We need the driven pulley for a robot's forearm roll. It sits on a hollow shaft and is driven by a 5M belt, 10 mm wide, from a flanged 44-tooth pulley at 1.5:1.

Take the rear face of the shaft's bearing as zero. The bearing is 85 by 110, and its inner ring, 93 across at the face, is a press fit on the shaft. The pulley must also hold that ring against its shoulder, without touching the outer ring. Behind the bearing the shaft is 84.9 in diameter and ends at 18 mm, with six M4 threads on 76.5. The belt's centre runs at 13.75 mm. A 66 mm liner turns inside the shaft at another speed, so keep the shaft's 68 mm bore open. Another turning hub starts at 32 mm, so everything must end before that, screw heads included.

Peak torque is about 7 N m. The drive is dry, indoors and up to 60 °C. Make 300 a year.

At 1.5:1 from 44 teeth the pulley has 66, which makes it 103.9 mm across. It's turned from 6061 hollow bar, with the grooves and screw holes milled, as 300 a year suit bar work.

It fits over the shaft end like a cap. The 85 mm bore is 18.3 deep and the shaft stands out 18, so the web never touches the shaft. The six screws therefore pull the 92 mm collar onto the bearing's inner ring, and the collar stays clear of the outer one. Peak torque puts only 7 / 0.038 / 6 ≈ 31 N on each screw.

The teeth are 14.5 wide for a 10 mm belt, centred on 13.75. Under the grooves 7.25 mm of wall is left. The web is 5.7 thick with a 68 mm bore, and the pulley ends at 24, so 4 mm screw heads stay 4 mm clear of the next hub.

CAD program (CadQuery, mm):

```python
"""A4 pulley."""

import math
import cadquery as cq

A4_BORE = 68
BELT_PITCH = 5
PITCH_LINE = 0.57
GROOVE_D = 3.2
GROOVE_DEPTH = 2.2
A4_PULLEY_TEETH = 66


def pulley_d(teeth):
    return teeth * BELT_PITCH / math.pi - 2 * PITCH_LINE


def groove_r(teeth):
    """From the axis to the centre of a groove's round bottom."""
    return pulley_d(teeth) / 2 - GROOVE_DEPTH + GROOVE_D / 2


A4_PULLEY_W, A4_PULLEY_WEB, A4_PULLEY_TEETH_AT = 24, 18.3, (6.5, 21)
CHAMFER = 0.4
low, high = A4_PULLEY_TEETH_AT

rim = (
    cq.Workplane("XY", origin=(0, 0, low))
    .circle(pulley_d(A4_PULLEY_TEETH) / 2)
    .extrude(high - low)
    .edges("%CIRCLE")
    .chamfer(CHAMFER)
)
recess = cq.Workplane("XY").circle(85 / 2).extrude(A4_PULLEY_WEB)
bore = cq.Workplane("XY").circle(A4_BORE / 2).extrude(A4_PULLEY_W)

pulley = (
    cq.Workplane("XY")
    .circle(92 / 2)
    .extrude(A4_PULLEY_W)
    .union(rim)
    .cut(recess)
    .cut(bore)
)
# the bore's lower edge, then the edges of both end faces
pulley = pulley.edges(cq.selectors.RadiusNthSelector(0)).edges("<Z").chamfer(CHAMFER)
pulley = pulley.faces("<Z").edges().chamfer(CHAMFER)
pulley = pulley.faces(">Z").edges().chamfer(CHAMFER)

grooves = (
    cq.Workplane("XY", origin=(0, 0, low))
    .polarArray(groove_r(A4_PULLEY_TEETH) + 1.5, 0, 360, A4_PULLEY_TEETH)
    .slot2D(3 + GROOVE_D, GROOVE_D)
    .extrude(high - low)
)
pulley = pulley.cut(grooves)

# clearance holes for M4 through the web
bolts = (
    cq.Workplane("XY", origin=(0, 0, A4_PULLEY_WEB - 0.5))
    .polarArray(76.5 / 2, 0, 360, 6)
    .circle(4.5 / 2)
    .extrude(A4_PULLEY_W - A4_PULLEY_WEB + 1)
)

result = pulley.cut(bolts)
```
